This housing joins a hand brace's crank to its chuck spindle, carrying 25 N m either way and 300 N of push. From the point where the spindle axis z crosses the crank arm's axis x, the spindle has a 19.88 mm journal and a 9.88 mm stem, with a toothed part between them from z = -4.3 to 4.5; its thrust washer, 24.8 mm across, rests at z = 17.5, and a 13.44 mm countersunk screw head retains it at z = -11. Two pawls, 7.9 mm thick, rock on 4 mm pins, 22 mm long, at x = 16.5, y = ±6.8, each pin taking up to 3 kN; their tails reach x = 28.5 inside a selector ring of 16 mm bore that turns about x from x = 21.7 to 39. The 11.11 mm crank rod ends at x = 32, and a 4 mm spring pin along z at x = 38 stops the ring; 10,000 a year, in damp and dust.

A stout block with a slim shank suits a drop forging. I use 42CrMo4, normalised, parted at y = 0 with 5 degrees of draft, then machine the fitting surfaces and chrome it.

The spindle runs in 20 and 10 mm bores, one each side of the teeth, so the pawl's push can't tip it. A slot 8.2 mm high takes the pawls and leaves ears about 6.9 mm thick round the pins.

The shank is 15.85 mm across for the ring. The slot runs into it to let the tails out, leaving two strips 3.8 mm thick. They are the weakest place in turning: 25 N m over about 107 mm³ is 234 MPa, before the push is added, so this needs a load test. A 0.8 mm radius eases the shank's root.

The rod's seat is reamed to 11.08 mm, 0.03 mm tight, with a flat floor that only stops the rod. The fit itself takes the pressing force, some 10 kN; the floor is just 1.5 mm thick over the slot and would bend under that, so the press must stop as the rod touches. The pin hole crosses it.

The model, in CadQuery:

```python
"""Ratchet body."""

from math import radians, sqrt, tan
import cadquery as cq

ROD_END_X = 32  # inside the ratchet body
BOSS_D, BOSS_TOP, BOSS_BLEND_R = 25, 17.5, 3
BLOCK_W, BLOCK_H, BLOCK_END, BLOCK_EDGE_R = 23.5, 22, 21.5, 3.5
BODY_BOTTOM = -BLOCK_H / 2
FORGE_DRAFT, FORGE_STOCK = 5, 1.2
SHANK_D, SHANK_END, SHANK_CHAMFER = 15.85, 51, 1
SHANK_ROOT_R = 0.8  # under the ring
SLOT_FROM, SLOT_TO, SLOT_H, SLOT_R = 3.5, 30.5, 8.2, 0.5
ROD_SEAT_D, ROD_SEAT_DRILL_D, LEAD_IN = 11.08, 10.8, 0.4  # reamed 0.03 under the rod, which is pressed in only until it touches the flat floor
SPINDLE_BORE, STEM_BORE, CHAMBER_FLOOR = 20, 10, -4.6
PIVOT_X = 16.5
PIVOT_Y = 6.8
PIVOT_HOLE_D = 3.98
STOP_PIN_X = 38
STOP_PIN_D = 4
END_SCREW_HEAD_D = 13.44
END_PLAY = 0.3
END_SINK_D = END_SCREW_HEAD_D + 2 * END_PLAY


def forged_block():
    """Boss and block as the dies form them, parted at y = 0, with their ends left long."""
    lean, bottom = BLOCK_W / 2 * tan(radians(FORGE_DRAFT)), BODY_BOTTOM - FORGE_STOCK
    top = BLOCK_H / 2
    section = (
        cq.Sketch()
        .polygon([
            (0, top + lean), (BLOCK_W / 2, top), (BLOCK_W / 2, bottom), (0, bottom - lean),
            (-BLOCK_W / 2, bottom), (-BLOCK_W / 2, top), (0, top + lean),
        ])
        .vertices("<X or >X").fillet(BLOCK_EDGE_R)
        .reset()
        .vertices("<Y or >Y").fillet(BLOCK_W)
        .reset()
    )
    boss = cq.Workplane("XY").cylinder(4 * BOSS_TOP, BOSS_D / 2).rotate((0, 0, 0), (0, 0, 1), 180)
    return (
        cq.Workplane("YZ").placeSketch(section).extrude(2 * BLOCK_END)
        .union(boss)
        .edges()
        .filter(lambda e: 0 < e.Center().x < BOSS_D / 2 + 1 and abs(e.Center().z) < BLOCK_H)
        .fillet(BOSS_BLEND_R)
    )


def shank():
    seat, drill, outside = ROD_SEAT_D / 2, ROD_SEAT_DRILL_D / 2, SHANK_D / 2
    root_x, root_y = BLOCK_END + SHANK_ROOT_R, outside + SHANK_ROOT_R
    return (
        cq.Workplane("XY")
        .moveTo(BLOCK_END, root_y)
        .threePointArc((root_x - SHANK_ROOT_R * sqrt(0.5), root_y - SHANK_ROOT_R * sqrt(0.5)), (root_x, outside))
        .lineTo(SHANK_END - SHANK_CHAMFER, outside)
        .lineTo(SHANK_END, outside - SHANK_CHAMFER)
        .lineTo(SHANK_END, seat + LEAD_IN)
        .lineTo(SHANK_END - LEAD_IN, seat)
        .lineTo(ROD_END_X + 0.5, seat)
        .lineTo(ROD_END_X + 0.5, drill)
        .lineTo(ROD_END_X, drill)
        .lineTo(ROD_END_X, 0)
        .lineTo(BLOCK_END, 0)
        .close()
        .revolve(360, (0, 0, 0), (1, 0, 0))
    )


envelope = cq.Workplane("XY", origin=(BLOCK_END - 2 * BOSS_D, 0, BODY_BOTTOM)).box(
    2 * BOSS_D, 2 * BOSS_D, BOSS_TOP - BODY_BOTTOM, centered=(False, True, False)
)
chamber = (
    cq.Workplane("XY", origin=(0, 0, CHAMBER_FLOOR))
    .circle(SPINDLE_BORE / 2)
    .extrude(BOSS_TOP - CHAMBER_FLOOR)
)
slot = (
    cq.Workplane("XY", origin=((SLOT_FROM + SLOT_TO) / 2, 0, 0))
    .box(SLOT_TO - SLOT_FROM, 2 * BOSS_D, SLOT_H)
    .edges("|Y")
    .fillet(SLOT_R)
)
pivot_holes = (
    cq.Workplane("XY")
    .pushPoints([(PIVOT_X, PIVOT_Y), (PIVOT_X, -PIVOT_Y)])
    .circle(PIVOT_HOLE_D / 2)
    .extrude(BOSS_D, both=True)
)
stop_pin_hole = cq.Workplane("XY").center(STOP_PIN_X, 0).circle(STOP_PIN_D / 2).extrude(BOSS_D, both=True)

result = (
    forged_block()
    .intersect(envelope)
    .union(shank())
    .cut(chamber)
    .faces("<Z").workplane(origin=(0, 0, 0))
    .cskHole(STEM_BORE, END_SINK_D, 90)
    .cut(slot)
    .cut(pivot_holes)
    .cut(stop_pin_hole)
)
```
